A thin aluminium guard covers the rollers of a tracked sprayer, its inner face 62 mm outside the steel plate that carries it. This part holds that distance at four points on one level line, at 0, 302, 612 and 892 mm from the rearmost. At the two end points an M8 bolt passes through a 9 mm hole in the guard and clamps it to the plate with 15 kN; at the two middle ones the guard only has to be kept from being pushed in by a boot or a trunk. Depot staff take the guard off often, in mud, and should have no loose pieces to find. Yearly need: 1,600.

One plain tube serves all four points. Sawn to 62 mm, it sets the distance by its length alone.

At the bolted ends it is squeezed by 15 kN. A tube of 20 mm with a 5 mm wall has 236 mm² of section, so it sees 64 MPa, about a quarter of what 6061-T6 bears before yielding, and a little over half of what remains beside a weld. The 10 mm bore lets an M8 bolt through with 1 mm to spare all round, which forgives a slightly skewed weld.

The middle two have no bolt. They stand against the plate and stop the sheet when something pushes it.

Aluminium is chosen because the guard is aluminium: each sleeve is welded to the guard's back and comes away with it, so nothing drops into the mud. Tumbling takes off the saw burr before welding, and the sleeves are powder coated with the guard.

CAD program (build123d, mm):

```python
"""Side sleeve."""

from build123d import *

UP = (Align.CENTER, Align.CENTER, Align.MIN)
WHEEL_T = 15
PLATE_W, PLATE_T = 30, 8  # inner face and thickness of the two plates of a track beam
PLATE_OUT = PLATE_W + PLATE_T
GUIDE_PLAY = 0.5
SIDE_W = 100
TUBE, BEAM_TUBE = (40, 60, 3), (60, 60, 4)  # width, height, wall
SLEEVES = {"Side sleeve": (20, 5, SIDE_W - PLATE_OUT), "Guide sleeve": (30, 2, PLATE_W - WHEEL_T / 2 - GUIDE_PLAY),
           "Post sleeve": (16, 2.5, TUBE[0]), "Tray sleeve": (14, 2.5, BEAM_TUBE[1]), "Nose sleeve": (12, 2.5, TUBE[1])}
name = "Side sleeve"

d, wall, length = SLEEVES[name]
with BuildPart() as part:
    Cylinder(d / 2, length, align=UP)
    Cylinder(d / 2 - wall, length, align=UP, mode=Mode.SUBTRACT)

result = part.part
```
